Over the front of a 10 kg telecom supply, hung by its front ears in one rack unit (44.45 mm), goes a fixed top, 44 mm above the underside, that stiffens the chassis and retains five breakers. From the middle of the lower rear edge (x across, y forward, z up), it meets tray walls 442 mm wide outside, with M3 threads at z 36.5, y 268/339 and, at +x, y 200; M3 threads below it at x -83, y 292 and x -185.5, y 286/327; partition tabs of 2.5 x 1 mm at x 0.8/110.6, y 143/206/269/332; and 2 mm ears on the walls from y 283 to 325. Breaker barbs 7 mm wide rise at x -109/-130/-151/-172/-203.5, y 340 to 345, and must be pressed from above, while a removable cover needs the area behind y 116 (x over 5), 137 (down to x -100) and 250 (beyond); 2,000 a year.

A flat floor hung at its front would sag. This cover therefore has eight countersunk holes in which the partitions' tabs are peened flush, so floor, partitions and cover form a closed box. The price is that the cover never comes off, which is why its rear edge steps forward and leaves the service area to a separate cover, with 0.2 mm of the seam's gap on this side.

It is 1 mm galvanised steel, punched, folded along both sides and powder-coated, with the tab holes left bare. The lips are 12.5 mm deep and lie outside the tray's walls. They are cut away from y 282 to 326, so that the ears lie directly on the tray.

Each breaker has a slot of 8 x 5.6 mm. Its front edge at y 345 holds the barb against a forward pull, and a small blade reaches the barb through it. The screws from above are countersunk, because only 0.45 mm of the rack unit is left.

The part in FreeCAD (millimetres):

```python
"""Front cover."""

import FreeCAD as App
import Part
from FreeCAD import Vector

UP = Vector(0, 0, 1)
SIDES = (1, -1)
SHEET, BEND_R, RELIEF = 1, 1, 1
CORNER = BEND_R + SHEET
CLEAR = {2.2: 2.4, 2.5: 2.7, 3: 3.3, 4: 4.3, 5: 5.5}
FLAT_HEAD = {3: 4.6, 4: 6.6}
WIDTH, DEPTH, HEIGHT = 444, 350, 44
ROOF = HEIGHT - SHEET
WALL_X = WIDTH / 2 - SHEET
LIP_Z, SIDE_SCREW_Z, SIDE_SCREW_Y = 31.5, 36.5, (30, 98, 200, 268, 339)
SEAM_X, SEAM_Y, SEAM_GAP = (5, -100), (116, 137, 250), 0.4  # it steps forward twice, so that the service cover bares every board's screws
WALL_RIB_H = 1.5
FRONT_NOTCH_X, FRONT_NOTCH_W, FRONT_NOTCH_L, FRONT_NOTCH_R = (111.5, 5.5), 13, 8, 2.5
EAR_Y = 325
EAR_L = 42
BAY_W = 107.4
PARTITION_RIB_H = 1.4
BAY_X = [WALL_X - SHEET - WALL_RIB_H - BAY_W / 2 - k * (BAY_W + SHEET + PARTITION_RIB_H) for k in (0, 1)]
PARTITION_X = [x - BAY_W / 2 for x in BAY_X]
PARTITION_TAB_Y = [143 + 63 * k for k in range(4)]
STAKES = [(x - SHEET / 2, y) for x in PARTITION_X for y in PARTITION_TAB_Y]
CHANNEL_SCREW_X = -83
CHANNEL_TOP_Y = (292,)
LOAD_X = [-109 - 21 * k for k in range(4)]
BATTERY_X = -203.5
BREAKER_X = [*LOAD_X, BATTERY_X]
BARB_Y = (-10, -5)
BARB_W = 7
BARB_PLAY = 0.6
POST_X = -185.5
POST_SCREW_Y = (286, 327)
POST_SCREWS = [(POST_X, y) for y in POST_SCREW_Y]
TOP_SCREWS = [(CHANNEL_SCREW_X, y) for y in CHANNEL_TOP_Y] + POST_SCREWS


def span(middle, size):
    return middle - size / 2, middle + size / 2


def block(xs, ys, zs):
    sizes = [abs(b - a) for a, b in (xs, ys, zs)]
    return Part.makeBox(*sizes, Vector(min(xs), min(ys), min(zs)))


def rounded(half, top, r):
    """A block from the lips' foot up to top, with its long top edges rounded."""
    body = block((-half, half), (0, DEPTH), (LIP_Z, top))
    edges = [e for e in body.Edges
             if abs(e.CenterOfMass.z - top) < 1e-3 and abs(abs(e.CenterOfMass.x) - half) < 1e-3]
    return body.makeFillet(r, edges)


def countersink(at, out, d, t=SHEET):
    """A 90 degree countersunk hole through sheet, from its outer face."""
    head = FLAT_HEAD[d] / 2
    hole = Part.makeCylinder(CLEAR[d] / 2, t, at, -out)
    return hole.fuse(Part.makeCone(head, head - t, t, at, -out))


gap, end = SEAM_GAP / 2, DEPTH
top = rounded(WIDTH / 2, HEIGHT, CORNER).cut(rounded(WALL_X, ROOF, BEND_R))

cuts = []
for s in SIDES:
    cuts.append(block((s * (WIDTH / 2 - CORNER - RELIEF / 2), s * WIDTH / 2),
                      (EAR_Y - EAR_L - RELIEF, EAR_Y + RELIEF), (LIP_Z, HEIGHT)))
    cuts += [countersink(Vector(s * WIDTH / 2, y, SIDE_SCREW_Z), Vector(s, 0, 0), 3) for y in SIDE_SCREW_Y]
cuts += [countersink(Vector(x, y, HEIGHT), UP, 3) for x, y in TOP_SCREWS + STAKES]
for x in BREAKER_X:
    cuts.append(block(span(x, BARB_W + 1), (DEPTH + BARB_Y[0] - BARB_PLAY, DEPTH + BARB_Y[1]), (ROOF, HEIGHT)))

# The notches ahead of the partitions, alike in floor and cover.
for x in FRONT_NOTCH_X:
    cuts.append(block(span(x, FRONT_NOTCH_W), (DEPTH - FRONT_NOTCH_L, DEPTH), (ROOF, HEIGHT)))
top = top.cut(cuts).removeSplitter()
mouths = [Vector(x, DEPTH, ROOF + SHEET / 2) for middle in FRONT_NOTCH_X for x in span(middle, FRONT_NOTCH_W)]
top = top.makeFillet(FRONT_NOTCH_R, [e for e in top.Edges
                                     if any((e.CenterOfMass - m).Length < 1e-3 for m in mouths)])

steps = [block((left + gap, right + gap), (y + gap, end), (0, HEIGHT))
         for right, left, y in zip((WIDTH, *SEAM_X), (*SEAM_X, -WIDTH), SEAM_Y)]
top = top.common(steps[0].multiFuse(steps[1:]).removeSplitter())

result = top.removeSplitter()
Part.show(result)
```
